An underwater inspection vehicle stands on two upright side frames, which also guard its flanks. This is the starboard one. Positions are in mm aft of midships and up from the ground.

- Chassis: seven M6 screws, 354 up, at -338, -218, -98, 138, 245, 352 and 455.
- Three cross bars: two M6 screws each, 16 up, 11.5 either side of -200, 205 and 421.
- Trim weight on the inner face: four M6 screws, ±19.5 by ±9 about (-88, 21). Ballast must also fit further aft.
- Name plate outside: two M4 screws, 354 up, at -42.5 and 76.5.
- No screw head of the joints may stand proud outside.
- Wash from propeller ducts 204 across, 185 up, at -225 and 375, must pass through.
- Small holes for beacons and cable ties near the bow.
- Set down hard, it takes 850 N on its lower edge.
- Sea water, sun, -10 to 40 °C; little weight in water.
- 40 a year.

The frame should weigh almost nothing in water and survive knocks, so it is 20 mm sheet of UV-stabilised polypropylene copolymer, which floats, bears the sun and stays tough at -10 °C. Routing cuts the outline, windows and 4 mm edge rounds without a mould.

The largest window runs from 42 to 331 mm up and lets the propellers' wash out. Below it stays a 42 mm runner, and above it a 47 mm band for the chassis screws. Three smaller windows open the top.

With 850 N in the middle of the runner's 670 mm span and its ends held, bending is about 71 N m. Through a counterbored screw hole that makes about 17 MPa, against a yield of about 25.

Counterbores 14 mm wide and 5 deep sink a 1.6 mm washer and a 3.3 mm button head. Nine more runner holes at 19.5 mm pitch let ballast move aft, on two of its four screws. They have the same counterbores, as a washer and head on the plain face would stand 4.9 mm proud. The bow's lower corner is cut back and rounded, so that it rides over edges.

The model, in FreeCAD:

```python
"""Starboard frame, lying flat with its outer face on top: y is up from the ground, but x runs forward from midships, so positions aft are negative."""

import math

import FreeCAD as App
import Part
from FreeCAD import Vector


def four(x, y):
    return [(x, y), (-x, y), (-x, -y), (x, -y)]


CLEAR = {3: 3.4, 4: 4.5, 5: 5.5, 6: 6.6, 8: 9, 10: 11}  # ISO 273 medium
SIDE_T = 20
SIDE_EDGE_R = 4
SIDE_OUTLINE = [(480, 0, 45), (-232, 0, 150), (-465, 90, 75), (-465, 442, 65), (-250, 457, 900), (120, 455, 1500), (480, 423, 35)]
SIDE_WINDOWS = [
    [(447, 331, 20), (-427, 331, 20), (-427, 119, 45), (-225, 42, 120), (447, 42, 35)],
    [(438, 378, 9), (438, 400, 9), (232, 419, 30), (190, 378, 9)],
    [(182, 422, 9), (-165, 430, 50), (-218, 378, 9), (128, 378, 30)],
    [(-210, 428, 9), (-370, 421, 150), (-432, 400, 12), (-432, 378, 9), (-264, 378, 30)],
]
SIDE_SEAT = (14, 5)  # counterbore of the frame and ballast screws
CHASSIS_SCREW_Y, CHASSIS_SCREW_Z = [455, 352, 245, 138, -98, -218, -338], 354
MEMBER_Y = [-200, 205, 421]
MEMBER_H = 32
MEMBER_SCREW = 11.5
WEIGHT_Y = -88
WEIGHT_Z = 21
WEIGHT_SCREWS = four(19.5, 9)
RUNNER_HOLES = [(WEIGHT_Y + k * WEIGHT_SCREWS[0][0], WEIGHT_Z - (-1) ** k * WEIGHT_SCREWS[0][1]) for k in range(3, 12)]  # further places for ballast
FITTING_HOLES, FITTING_D = [(-302, 46), (-346, 63), (-446, 148), (-446, 293)], 5  # for beacons and cable ties
PLATE_Y = 17
PLATE_SCREWS = [(-59.5, 0), (59.5, 0)]
FRAME_SCREWS = [*[(y, CHASSIS_SCREW_Z) for y in CHASSIS_SCREW_Y], *[(y + s * MEMBER_SCREW, MEMBER_H / 2) for y in MEMBER_Y for s in (-1, 1)]]
SIDE_SCREWS = [*FRAME_SCREWS, *[(WEIGHT_Y + y, WEIGHT_Z + z) for y, z in WEIGHT_SCREWS]]


def outline(corners):
    """A face through corners (x, y). The third number rounds that corner."""
    points = [Vector(x, y, 0) for x, y, _ in corners]
    arcs = []
    for i, (_, _, radius) in enumerate(corners):
        point = points[i]
        back = (points[i - 1] - point).normalize()
        ahead = (points[(i + 1) % len(points)] - point).normalize()
        half = back.getAngle(ahead) / 2
        length = radius / math.tan(half)
        middle = (back + ahead).normalize() * (radius / math.sin(half) - radius)
        arcs.append((point + back * length, point + middle, point + ahead * length))
    edges = []
    for i, arc in enumerate(arcs):
        edges.append(Part.Arc(*arc).toShape())
        edges.append(Part.LineSegment(arc[2], arcs[(i + 1) % len(arcs)][0]).toShape())
    return Part.Face(Part.Wire(edges))


def slab(corners, height):
    """Extrudes an outline upwards from z = 0."""
    return outline(corners).extrude(Vector(0, 0, height))


def holes(part, spots, diameter, counterbore=None):
    """Cuts through holes at (x, y) spots of the outer face, with a counterbore (diameter, depth)."""
    part = part.cut([Part.makeCylinder(diameter / 2, SIDE_T, Vector(x, y, 0)) for x, y in spots])
    if counterbore:
        seat_d, depth = counterbore
        part = part.cut([Part.makeCylinder(seat_d / 2, depth, Vector(x, y, SIDE_T - depth)) for x, y in spots])
    return part


def make_port_frame():
    """The port frame, which is mirrored below. Lies flat: x is aft of midships, y is up from the ground, and the outer face is on top."""
    frame = slab(SIDE_OUTLINE, SIDE_T)
    frame = frame.cut([slab(window, SIDE_T) for window in SIDE_WINDOWS])
    rims = [e for e in frame.Edges if abs(e.CenterOfMass.z - SIDE_T / 2) > SIDE_T / 4]
    frame = frame.makeFillet(SIDE_EDGE_R, rims)
    frame = holes(frame, SIDE_SCREWS, CLEAR[6], SIDE_SEAT)
    frame = holes(frame, [(PLATE_Y + y, CHASSIS_SCREW_Z) for y, _ in PLATE_SCREWS], 4)
    frame = holes(frame, RUNNER_HOLES, CLEAR[6], SIDE_SEAT)
    frame = holes(frame, FITTING_HOLES, FITTING_D)
    return frame


result = make_port_frame().mirror(Vector(0, 0, 0), Vector(1, 0, 0))
Part.show(result)
```
